Design the body that joins a robot's elbow axis (J3) to its forearm roll axis (J4). Datum: where the axes cross; x back, y up, z to the drive side.

- It swings in a fork: cheeks at z = ±52, floor 101 mm from J3.
- J3 output: face z = 30, 45 mm boss, eight M4 on 34 mm; its 70 mm case lies outside that face, with a 70 × 78 × 5 seal.
- Far side: bearing 50 × 65 × 7, outer face z = −50.5.
- J4 carrier ring: seat x = −60, 69 mm spigot, sixteen M3 on 92 mm. The 64 mm reducer reaches back to x = −37.5.
- J4 motor: 40 mm frame, 40.4 below J4; plate seat x = −20, M4 at y = −50.9, z = ±25.5. It ends at x = 76.5.
- Rear lid at x = 46, domed over the motor's end and a turn of the harness: M3 at (y, z) (42, ±36), (−66, ±31).
- An 8 mm pin in the far cheek, 54 mm from J3 toward the shoulder and ending at z = −46, must stop it 46.5° down and 225.5° up.
- Harness saddle inside the far wall: M4 screw from outside at (x, y) (31, −39), its head sunk clear of the pin.
- Free M4 threads, 6 mm deep: in the front at (y, z) (−46.5, ±24.5) and (−60, ±24.5), in the underside at (x, z) (−36.5, ±21).
- J3 peak: 51 N m. Full speed: 335° a second, with a 3 kg load 330 mm from J3. Yearly: 300.

Reducer, motor and harness go inside, but for the motor's last 30 mm and a turn of the harness, which the lid covers, so this is a box open at the rear, sand cast in A356 round two cores and machined from five sides. It is 88 mm wide and reaches from 51 mm above J3 to 76 below. Its lowest corners stay within the fork's 101 mm.

Round J3 a ring of 48 mm radius rises on each side to z = ±50.5, which holds seal and bearing and leaves 1.5 mm to the cheeks. Inside, a 6 mm wall takes the J3 output screws. At 51 N m each clamps with 51/(8 × 0.017 × 0.15) = 2.5 kN.

Two lugs on the far ring meet the pin. The drive presses with 51/0.054 = 0.94 kN. A hit at full speed brings far more, because nothing cushions it: the load carries 3 × (5.85 × 0.33)²/2 = 5.6 J, and forearm and wrist, about 3.3 kg at 0.22 m, another 3.3 × (5.85 × 0.22)²/2 = 2.7 J. If pin and arm give 1 mm, the force peaks at 2 × 8.3/0.001 = 17 kN. On a lug's foot of 11 × 12 mm that is about 130 MPa in shear, 0.7 of what A356 bears in T6, and it bends the pin, which must then be changed. The motor's rotor adds to this through the reducer, so whether the lugs hold is still open: one arm must be run into both stops at full speed with its load. The lugs are cast with 1.5 mm of stock, and their flanks are milled, because a cast face wouldn't set the angle well enough.

The motor plate sits on two 9 mm ledges, one on each side, so the motor goes in from the rear.

The model, in CadQuery:

```python
"""Elbow housing."""

import math
import cadquery as cq

DRAFT = math.tan(math.radians(1))
WALL, CORE_EDGE = 6, 3  # the front wall, and the radius round the core's ends
LEAD_IN = 0.5
SNUG = 0.01
CAST_SKIN = 1  # that a spot face takes off
J3_STOPS = (-225.5, 46.5)
MARK_W, MARK_DEPTH = 1, 0.4  # zero marks
STOP_PIN_R = 54
STOP_PIN_D = 8
J3_SEAL = (70, 78, 5)
J3_WALL = 6
ELBOW_FRONT, ELBOW_REAR, ELBOW_TOP, ELBOW_FOOT, ELBOW_HALF = -52, 46, 50, -76, 44
ELBOW_FOOT_R, ELBOW_EDGE, SIDE_RING_R, SIDE_RING_TOP = 16, 3, 48, 50.5
LUG_ANGLES, LUG_R, LUG_W = (137, 215), 59, 11
LUG_STOCK, LUG_FACE = 1.5, 6  # the idle side's lugs are milled where they meet the stop pin
FACE_HOLES = [(y, z) for y in (-46.5, -60) for z in (24.5, -24.5)]
FOOT_HOLES = [(-36.5, 21), (-36.5, -21)]
J4_RING_R = 50
J4_RING_REAR = -60
J4_RING_PCD = 92
J4_RING_SCREWS = 16
J4_SEAT = -66
J4_SPIGOT = 69
J4_SPIGOT_L = 4
J4_CENTRES = 40.4
LEDGE_T, LEDGE_GAP, LEDGE_FROM, LEDGE_TO = 9, 20.5, -60, -42  # carry the J4 motor
BLIND_TAP, BLIND_WALL = 6, 11  # the holes in front and underside end inside bosses
ELBOW_TIE_X, ELBOW_RUN_Y, ELBOW_TIE_WELL, ELBOW_WALL = 31, -26, 7.5, 5
ELBOW_LID_SCREWS = [(y, s * z) for y, z in ((42, 36), (-66, 31)) for s in (1, -1)]
HOLLOW_17_BODY, HOLLOW_17_DEPTH, HOLLOW_17_OUT, HOLLOW_17_LENGTH = 64, 28.5, 20, 56.5
FLAT_20_OD, FLAT_20_LENGTH, FLAT_20_BORE = 70, 30, 18
FLAT_20_OUT_D, FLAT_20_OUT_PCD, FLAT_20_OUT_SCREWS, FLAT_20_OUT_SCREW = 45, 34, 8, 4
OUTPUT_PROUD = 2.5
HTD_3M_FACE = 7
PULLEY_RIM = 1
BIG_INPUT_FACE = 60  # J3's input: height above the middle plane
BIG_IDLE_BEARING, BIG_IDLE_LIP = 65, 61
IDLE_W = 7
SMALL_PLATE_T = 5
SMALL_SLOTS = [(10.5, 25.5), (10.5, -25.5)]
J4_MOTOR_SETBACK = 11
SADDLE_REACH = 13
PITCH = {3: 0.5, 4: 0.7}  # ISO metric
CLEAR = {4: 4.5}  # ISO 273 medium
SPOT = {4: 9}  # under screw heads
J3_OUTPUT = BIG_INPUT_FACE - FLAT_20_LENGTH
J4_INPUT_END = J4_SEAT + HOLLOW_17_LENGTH - HOLLOW_17_OUT - 1
J4_BELT_X = J4_INPUT_END + PULLEY_RIM + HTD_3M_FACE / 2
J4_MOTOR_X = J4_BELT_X + J4_MOTOR_SETBACK


def ring(pcd, count):
    """Points on a pitch circle, the first half a step from the X axis."""
    angles = [math.radians(360 * (k + 0.5) / count) for k in range(count)]
    return [(pcd / 2 * math.cos(a), pcd / 2 * math.sin(a)) for a in angles]


def oblong(x0, y0, x1, y1, r):
    """A rectangle with rounded corners."""
    return (
        cq.Sketch()
        .push([((x0 + x1) / 2, (y0 + y1) / 2)])
        .rect(x1 - x0, y1 - y0)
        .reset()
        .vertices()
        .fillet(r)
    )


def slab(sketch, low, high, plane="XY"):
    """A sketch extruded between two heights."""
    return cq.Workplane(plane).workplane(offset=low).placeSketch(sketch).extrude(high - low)


def slot(start, end, d, low, high, plane):
    """A slot between two centres, extruded between two heights."""
    (x0, y0), (x1, y1) = start, end
    angle = math.degrees(math.atan2(y1 - y0, x1 - x0))
    return (
        cq.Workplane(plane)
        .workplane(offset=low)
        .center((x0 + x1) / 2, (y0 + y1) / 2)
        .slot2D(math.dist(start, end) + d, d, angle)
        .extrude(high - low)
    )


def rod(d, low, high, points=((0, 0),), plane="XY"):
    return cq.Workplane(plane).workplane(offset=low).pushPoints(list(points)).circle(d / 2).extrude(high - low)


def cone(r0, low, r1, high, plane="XY"):
    return (
        cq.Workplane(plane)
        .workplane(offset=low)
        .circle(r0)
        .workplane(offset=high - low)
        .circle(r1)
        .loft(ruled=True)
    )


def fitted(d, face, depth, plane="XY"):
    """An H7 bore with a lead-in; the sign of the depth is its direction."""
    lead = math.copysign(LEAD_IN, depth)
    return rod(d, face, face + depth, plane=plane).union(cone(d / 2 + LEAD_IN, face, d / 2, face + lead, plane))


def tapped(d, face, depth, points, plane):
    """Blind threads with their deeper tap drill holes; the sign of the depth is their direction."""
    drilled = depth + math.copysign(3 * PITCH[d], depth)
    return rod(d, face, face + depth, points, plane).union(rod(d - PITCH[d], face, face + drilled, points, plane))


def stop_lug_angles():
    """The idle side's lugs lie so that they meet the stop pin at the two ends of J3.."""
    beside = math.degrees(math.asin((LUG_W + STOP_PIN_D) / 2 / STOP_PIN_R))
    return -90 - J3_STOPS[0] + beside, 270 - J3_STOPS[1] - beside


def lug(angle, half, low, high):
    """A lug beside the side ring, with draft."""
    foot = oblong(SIDE_RING_R - 5.2, -half - 0.2, LUG_R + 0.2, half + 0.2, 1.7)
    top = oblong(SIDE_RING_R - 5, -half, LUG_R, half, 1.5).moved(cq.Location(cq.Vector(0, 0, high - low)))
    return (
        cq.Workplane("XY", origin=(0, 0, low))
        .placeSketch(foot, top)
        .loft(ruled=True)
        .rotate((0, 0, 0), (0, 0, 1), angle)
    )


def elbow_section():
    """The housing seen from the front, in (y, z). Top and bottom have draft from the middle."""
    lean = DRAFT * ELBOW_HALF
    return [
        (ELBOW_FOOT, 0),
        (ELBOW_FOOT + lean, -ELBOW_HALF),
        (ELBOW_TOP - lean + 1, -ELBOW_HALF),
        (ELBOW_TOP + 1, 0),
        (ELBOW_TOP - lean + 1, ELBOW_HALF),
        (ELBOW_FOOT + lean, ELBOW_HALF),
    ]


def elbow_body():
    lean, half = DRAFT * ELBOW_HALF / 2, ELBOW_HALF + 0.1
    plan = (
        cq.Workplane("XZ")
        .polyline([
            (ELBOW_FRONT - lean, 0),
            (ELBOW_FRONT + lean, -half),
            (ELBOW_REAR + 5, -half),
            (ELBOW_REAR + 5, half),
            (ELBOW_FRONT + lean, half),
        ])
        .close()
        .extrude(5 - ELBOW_FOOT, both=True)
        .edges("|Y").edges("<Z or >Z").edges("<X")
        .fillet(ELBOW_EDGE)
    )
    body = (
        cq.Workplane("YZ", origin=(ELBOW_FRONT - 2, 0, 0))
        .polyline(elbow_section())
        .close()
        .extrude(ELBOW_REAR - ELBOW_FRONT + 2)
        .edges("|X").edges("<Z or >Z").edges("<Y")
        .fillet(ELBOW_FOOT_R)
        .edges("|X").edges("<Z or >Z").edges(">Y")
        .fillet(ELBOW_EDGE)
        .intersect(plan)
        .union(rod(2 * J4_RING_R, J4_RING_REAR, ELBOW_FRONT + 1, plane="YZ"))
    )
    for s in (1, -1):
        low, high = s * (ELBOW_HALF - 4), s * SIDE_RING_TOP
        body = body.union(cone(SIDE_RING_R + 0.2, low, SIDE_RING_R, high))
        angles, half = (LUG_ANGLES, LUG_W / 2) if s > 0 else (stop_lug_angles(), LUG_W / 2 + LUG_STOCK)
        for angle in angles:
            body = body.union(lug(angle, half, low, high))
    return body.cut(cq.Workplane("YZ", origin=(ELBOW_REAR, 0, 0)).rect(200, 200).extrude(10))


LEDGE_X, STOCK_ON_LEDGE = J4_MOTOR_X - SMALL_PLATE_T, 1.5


def j4_plate_screws():
    return [(-J4_CENTRES - y, -z) for y, z in SMALL_SLOTS]


def elbow_room():
    """The hollow of the elbow, open at the rear."""
    inside, wall = ELBOW_HALF - ELBOW_WALL, ELBOW_WALL
    section = oblong(ELBOW_FOOT + wall + 0.5, -inside, ELBOW_TOP - wall, inside, ELBOW_FOOT_R - wall)
    room = (
        slab(section, ELBOW_FRONT + WALL, ELBOW_REAR + 10, "YZ")
        .faces("<X")
        .edges()
        .fillet(CORE_EDGE)
        .cut(rod(FLAT_20_OD + 12, J3_OUTPUT - 2, ELBOW_HALF))
        .cut(rod(FLAT_20_OUT_D + 6, J3_OUTPUT - J3_WALL - CAST_SKIN, ELBOW_HALF))
        .cut(rod(10, ELBOW_REAR - 12, ELBOW_REAR + 12, ELBOW_LID_SCREWS, "YZ"))
    )
    for s in (1, -1):
        ledge = oblong(LEDGE_FROM, min(s * LEDGE_GAP, s * ELBOW_HALF), LEDGE_TO, max(s * LEDGE_GAP, s * ELBOW_HALF), 2)
        room = room.cut(slab(ledge, LEDGE_X - LEDGE_T, LEDGE_X + STOCK_ON_LEDGE, "YZ"))
    for y, z in FACE_HOLES[:2]:
        room = room.cut(slot((ELBOW_FOOT + 5, z), (y, z), 11, ELBOW_FRONT, ELBOW_FRONT + BLIND_WALL, "YZ"))
    for x, z in FOOT_HOLES:
        room = room.cut(slot((ELBOW_FRONT, z), (x, z), 10, -ELBOW_FOOT - BLIND_WALL, -ELBOW_FOOT, "XZ"))
    return room


ELBOW_SADDLE = (ELBOW_TIE_X, ELBOW_RUN_Y - SADDLE_REACH)

part = elbow_body().cut(elbow_room())

# J3 seal, and room for the J3 reducer
part = part.cut(fitted(J3_SEAL[1], SIDE_RING_TOP, -J3_SEAL[2]))
part = part.cut(rod(FLAT_20_OD + 2, J3_OUTPUT + OUTPUT_PROUD - 0.5, SIDE_RING_TOP))

# J3 output: pilot, middle hole, screws and their seats
output_holes = ring(FLAT_20_OUT_PCD, FLAT_20_OUT_SCREWS)
screw_seat = J3_OUTPUT - J3_WALL - CAST_SKIN
part = (
    part.cut(fitted(FLAT_20_OUT_D, J3_OUTPUT + OUTPUT_PROUD - 0.5, 0.5 - OUTPUT_PROUD))
    .cut(rod(FLAT_20_BORE + 2, screw_seat - 0.5, J3_OUTPUT))
    .cut(rod(CLEAR[FLAT_20_OUT_SCREW], J3_OUTPUT - J3_WALL - 0.5, J3_OUTPUT, output_holes))
    .cut(rod(SPOT[4], screw_seat, screw_seat + CAST_SKIN, output_holes))
)

# The seat of the ball bearing on J3's idle side
part = part.cut(fitted(BIG_IDLE_BEARING - SNUG, -SIDE_RING_TOP, IDLE_W))
part = part.cut(rod(BIG_IDLE_LIP, -SIDE_RING_TOP, 5.5 - ELBOW_HALF))

# J4 ring pilot, room for the J4 reducer, and ring screws
part = (
    part.cut(fitted(J4_SPIGOT, J4_RING_REAR, J4_SPIGOT_L + 1, "YZ"))
    .cut(rod(HOLLOW_17_BODY + 2, J4_RING_REAR, J4_SEAT + HOLLOW_17_DEPTH + 0.5, plane="YZ"))
    .cut(tapped(3, J4_RING_REAR, 5.5, ring(J4_RING_PCD, J4_RING_SCREWS), "YZ"))
)

# Holes in the front face and in the underside
part = part.cut(tapped(4, ELBOW_FRONT - 0.5, BLIND_TAP + 0.5, FACE_HOLES, "YZ"))
part = part.cut(tapped(4, -ELBOW_FOOT, -BLIND_TAP, FOOT_HOLES, "XZ"))

# Seat of the J4 motor plate, its screws, and the lid screws
plate_seat = oblong(LEDGE_FROM - 0.5, 7 - ELBOW_HALF, LEDGE_TO + 0.2, ELBOW_HALF - 7, 6.3)
part = (
    part.cut(slab(plate_seat, LEDGE_X, LEDGE_X + STOCK_ON_LEDGE, "YZ"))
    .cut(rod(4, LEDGE_X - LEDGE_T - 0.5, LEDGE_X, j4_plate_screws(), "YZ"))
    .cut(tapped(3, ELBOW_REAR, -7, ELBOW_LID_SCREWS, "YZ"))
)

# Stop faces
for angle, y in zip(stop_lug_angles(), (-LUG_W / 2 - 7, LUG_W / 2)):
    flank = slab(oblong(SIDE_RING_R + 0.6, y, LUG_R + 5, y + 7, 3.3), -SIDE_RING_TOP, LUG_FACE - SIDE_RING_TOP)
    part = part.cut(flank.rotate((0, 0, 0), (0, 0, 1), angle))

# Tie saddle, with a well for its screw
part = part.cut(rod(SPOT[4], -SIDE_RING_TOP, ELBOW_TIE_WELL - SIDE_RING_TOP, [ELBOW_SADDLE]))
part = part.cut(rod(CLEAR[4], ELBOW_TIE_WELL - SIDE_RING_TOP, ELBOW_WALL + 0.5 - ELBOW_HALF, [ELBOW_SADDLE]))

# J3 zero mark
part = part.cut(slot((0, -ELBOW_HALF), (0, -SIDE_RING_TOP), MARK_W, ELBOW_REAR - MARK_DEPTH, ELBOW_REAR + 1, "YZ"))

result = part
```
